- Needed: 3,600 a year, two for each of six heavily loaded joints of a robotic hand.
- Job: bear one end of a joint's output shaft.
- Shaft: hardened and ground, 4 mm; a 4.8 mm shoulder runs close to the inner end.
- Seat: 8.03 mm bore, 2 mm deep, closed at its outer end by a lip with a 6 mm hole. The bearing enters from the inner end.
- Load: up to 180 N across the shaft, mostly while the joint stands locked for long periods.
- Motion: part turns of up to 92°, at 125°/s at most.
- Greased at assembly, then left alone; dry indoor rooms.

With 180 N standing on a bearing only 2 mm wide, balls would rest on a few small spots for hours. A plain bush spreads the load: 180 / (4.02 × 1.85) = 24 MPa, which phosphor bronze takes easily. The rubbing speed is about 4 mm/s, so friction heat does not matter.

The bush is turned from bar and reamed to 4.02 mm, which leaves 0.02 mm of running play on the shaft. The outside is 8 mm, a slip fit for bonding into the seat, and the length fills the 2 mm depth.

The end that enters the seat first is bevelled outside, 0.15 mm over a length of 0.3 mm. The bore has a 0.15 mm bevel at the same end.

The model, in FreeCAD:

```python
"""Shaft bush."""

import FreeCAD as App
import Part
from FreeCAD import Vector

SHAFT_BEARING = (4, 8, 2)
SHAFT_BUSH_BORE = 4.02  # bronze bushes of the MR84's size bear the joints that carry the payload


def turned(profile):
    """A solid of revolution about z from corners (radius, z)."""
    points = [Vector(r, 0, z) for r, z in profile]
    face = Part.Face(Part.makePolygon(points + points[:1]))
    return face.revolve(Vector(0, 0, 0), Vector(0, 0, 1), 360)


def bush_profile(bore, outside, length, lead_in):
    """Corners of a plain bush, with a lead-in inside and out at its top."""
    return [(bore / 2, 0), (outside / 2, 0), (outside / 2, length - 0.3), (outside / 2 - 0.15, length), (bore / 2 + lead_in, length), (bore / 2, length - lead_in)]


SHAFT_BUSH = bush_profile(SHAFT_BUSH_BORE, *SHAFT_BEARING[1:], 0.15)

result = turned(SHAFT_BUSH)
Part.show(result)
```
